- Carries the moving vanes of an air capacitor and their current, up to 7.1 A rms at 13.56 MHz.
- Datum: inner face of the capacitor's front frame, on the axis; mm.
- Bronze bush: 6.02 bore, from 4.8 in front to 1.7 behind.
- Coupling: 6 mm bore, from 7 to 17 in front, M3 set screw at 12.
- Contact spring: 16 wide with an 8 mm hole, its rear face 2.76 behind. It pushes the shaft back with an estimated 20 to 30 N, carries the current and holds the setting by friction.
- Vane stack: starts 9 behind, 43.2 long, clamped by a 4 mm thick M8 × 0.75 nut. The vane eyes are 8.1 mm with a flat 3.35 from centre, on the set screw's side.
- A fixed 4 mm ball, centred 58 behind, takes the thrust.
- Room air; hand torque at most 0.2 N m.
- Two per product: 600 a year.

Current, thrust and friction all pass through one collar, so the shaft is built round it. The collar is 12.7 mm in diameter and 6.2 mm thick. The spring rubs on its front face and the vanes clamp against its rear face.

- **Friction:** with a coefficient of about 0.2, the collar takes 30 N × 0.2 × 6.35 mm = 0.04 N m. The ball, which touches its 60° centre at a radius of 1.73 mm, adds 30 N × 0.2 × 1.73 mm / sin 30° = 0.02 N m. Together that is 0.06 N m, well under the 0.2 N m limit.
- **Material:** brass turned from bar, which conducts well and cuts freely.
- **Front:** a 5.95 mm journal runs in the bush and continues into the coupling. A 9 mm long flat takes the set screw.
- **Vane seat:** 8 mm in diameter, with a flat 3.3 mm from the axis along its whole length. It drives every vane and keeps them in line. It faces the same way as the front flat, so the knob shows the vanes' true position.
- **Rear:** the M8 × 0.75 thread ends 1.3 mm past the nut. A 60° centre, 4 mm wide, seats the ball and centres the shaft without a second bush.

CAD program (build123d, mm):

```python
"""Rotor shaft."""

from math import radians, tan
from build123d import *

BORE = 6
SPINDLE = 5.95
FLAT = 2.5
FLAT_L = 9
COLLAR_D, COLLAR_END, SEAT_D, SEAT_FLAT, SHAFT_END, JOURNAL = 12.7, 9, 8, 3.3, 57.5, 17
CENTRE_D = 4
LEAF_T = 0.76
LEAF_LIFT = 2
CENTRE_DEPTH = CENTRE_D / 2 / tan(radians(30))
DOWN = (Align.CENTER, Align.CENTER, Align.MAX)
CUT = Mode.SUBTRACT


def turned(*profile):
    """A body of revolution about z from (radius, z) corners."""
    with BuildPart() as body:
        with BuildSketch(Plane.XZ):
            Polygon(*profile, align=None)
        revolve(axis=Axis.Z)
    return body.part


with BuildPart() as shaft:
    add(turned((0, JOURNAL), (SPINDLE / 2 - 0.3, JOURNAL), (SPINDLE / 2, JOURNAL - 0.3), (SPINDLE / 2, -LEAF_LIFT - LEAF_T),
               (COLLAR_D / 2, -LEAF_LIFT - LEAF_T), (COLLAR_D / 2, -COLLAR_END), (SEAT_D / 2, -COLLAR_END), (SEAT_D / 2, 0.5 - SHAFT_END),
               (SEAT_D / 2 - 0.5, -SHAFT_END), (CENTRE_D / 2, -SHAFT_END), (0, CENTRE_DEPTH - SHAFT_END)))
    with Locations((FLAT + 1, 0, JOURNAL)):
        Box(2, BORE, FLAT_L, align=DOWN, mode=CUT)
    with Locations((SEAT_FLAT + 1, 0, -COLLAR_END)):
        Box(2, SEAT_D, SHAFT_END, align=DOWN, mode=CUT)

result = shaft.part
```
